Below the chest of our humanoid robot, the waist's pivot block shows from the front, and a finger could be pinched in it. Close that view with something dark.

Datum is the point where the waist's lean and sway axes cross. The fork that carries them has a flat front, 29 mm ahead, with M3 threads 39 mm below the datum and 20 mm to either side. The cover should reach from about 48 mm below up to the level of the axes, at least 56 mm wide at the foot and 80 mm at the top, as the fork widens.

When the torso leans, one of its lugs sweeps out to 34 mm ahead near the top of this area, and it comes down from above. If the torso sways as well, up to its stops, the lug's corners reach 39.5 mm to either side there. The chest itself passes 56 mm ahead, and 49 at this area's corners if it sways as well, so stay within 45. There is no load beyond a push by hand. Thirty a year.

This is a shallow apron: a tray with a front, two sides and a floor, open at the back against the fork and open at the top, where the torso's lug comes down. It is 49 mm high and widens from 58 to 88 mm.

Depth follows the lug. The front wall stands 36 mm ahead at the foot and 39 at the top. With a 2 mm wall the inside is at 37 mm near the top, which leaves 3 mm beyond the lug's sweep and 17 mm before the chest, or nearly 12 at the corners if the torso sways too. The vertical corners are rounded to 6 mm.

The width at the top follows the lug too. With lean and sway both at their stops, a corner of the lug comes 39.5 mm out at the rim. A top 84 mm wide would have its inside at 39.4 there, and the lug would rub. At 88 mm the inside is at 41.3, which leaves nearly 2 mm.

The apron keeps fingers out from the front only. From above, one can still be pinched between the front wall and the lug: the gap there is 9 mm with the torso upright, and 3 when it leans forward. A fixed lid would be in the lug's way, so the robot must work behind a barrier, and nobody reaches to the waist until it hangs in its slings with the drives off.

Two hollow posts, 10 mm across, rest on the fork's front. The M3 screws clamp 3 mm of material, and their heads lie sunk behind the front surface.

I print it in PA12 and paint it charcoal. For one small cover in each of 30 robots, neither a mould nor a bending tool would pay.

CAD program (CadQuery, mm):

```python
"""Waist cover. The dark apron that closes the front of the waist fork."""

import cadquery as cq

WALL = 2  # covers
CLEARANCE = 3.4
GRIP = 3

EAR_IN = 38
FORK_HALF, FORK_COLLAR = 29, -48
WAIST_COVER_Y, WAIST_COVER_TOP = -39, 1
WAIST_COVER_SCREWS = [(x, FORK_COLLAR + 9) for x in (-20, 20)]


def outline(z, half, front, back, radius):
    """The wire at height z, square at the back and rounded at its two front corners."""
    return (
        cq.Workplane("XY", origin=(0, 0, z))
        .moveTo(half, front + radius)
        .lineTo(half, back)
        .lineTo(-half, back)
        .lineTo(-half, front + radius)
        .tangentArcPoint((-half + radius, front), relative=False)
        .lineTo(half - radius, front)
        .tangentArcPoint((half, front + radius), relative=False)
        .close()
        .val()
    )


def tapered(inset):
    low, top = (
        outline(z + inset, half - inset, front + inset, inset - FORK_HALF, 6 - inset)
        for z, half, front in (
            (FORK_COLLAR, FORK_HALF, WAIST_COVER_Y + 3),
            (WAIST_COVER_TOP, EAR_IN + 6, WAIST_COVER_Y),
        )
    )
    return cq.Workplane(obj=cq.Solid.makeLoft([low, top], True))


def rods(y, diameter):
    """Rods on the screws' axes, from y out through the front."""
    return (
        cq.Workplane("XZ", origin=(0, y, 0))
        .pushPoints(WAIST_COVER_SCREWS)
        .circle(diameter / 2)
        .extrude(90)
    )


cover = tapered(0).cut(tapered(WALL))

# Hollow posts from a cover's wall down to the frame, each with a screw at its bottom.
cover = (
    cover.union(rods(-FORK_HALF, 10).intersect(tapered(WALL / 2)))
    .cut(rods(-FORK_HALF - GRIP, 6.6))
    .cut(rods(-FORK_HALF, CLEARANCE))
)

result = cover
```
